The part guides the piston rod where it leaves a level air cylinder.

- Rod: 31.75 mm, hard chromed, 300 mm stroke at about 85 mm/s.
- Seat: a 38 mm bore in the aluminium cylinder head, 20 mm deep and open to the outside. Behind it is a shoulder with a 32.4 mm bore.
- The rod's outer end has its own guide rollers. Allow 100 N of side load for the rod's weight and misalignment.
- A greased lip seal lies behind the part, so it need not hold air. Its outer end sees workshop dust.
- It must stay in its seat without further parts.
- Quantity: 60 a year.

With 100 N over 31.75 x 20 mm the pressure is only 0.16 MPa, so any bearing metal would carry it. I choose phosphor bronze because it runs well on chrome with little grease. It is turned from bar.

The outside is 38.08 mm, an interference of 0.08 mm in the aluminium seat, which holds it without a screw or ring. Pressing closes the bore by about 0.05 mm. I therefore turn the bore to 31.9 mm, which leaves about 0.1 mm of clearance on the rod. Made to the final size beforehand, it would keep only half of that.

The length fills the 20 mm seat, so the inner end rests on the shoulder. All four edges have 0.5 mm chamfers: the outer ones start the press fit, and the inner ones keep a sharp edge off the chrome.

The model, in OpenSCAD:

```openscad
// Rod bush.

$fn = 96;

LARGE_PRESS = 0.08;
BREAK = 0.5; // lead-in chamfer
BUSH_D = 38;
BUSH_BORE = 31.9; // pressing closes its bore by about 0.05
BUSH_L = 20;

// Half the section of a tube, with all four corners chamfered.
module profile(bore, d, l, chamfer) {
    translate([bore / 2, 0])
        polygon([
            [chamfer, 0],
            [(d - bore) / 2 - chamfer, 0],
            [(d - bore) / 2, chamfer],
            [(d - bore) / 2, l - chamfer],
            [(d - bore) / 2 - chamfer, l],
            [chamfer, l],
            [0, l - chamfer],
            [0, chamfer]
        ]);
}

rotate_extrude()
    profile(BUSH_BORE, BUSH_D + LARGE_PRESS, BUSH_L, BREAK);
```
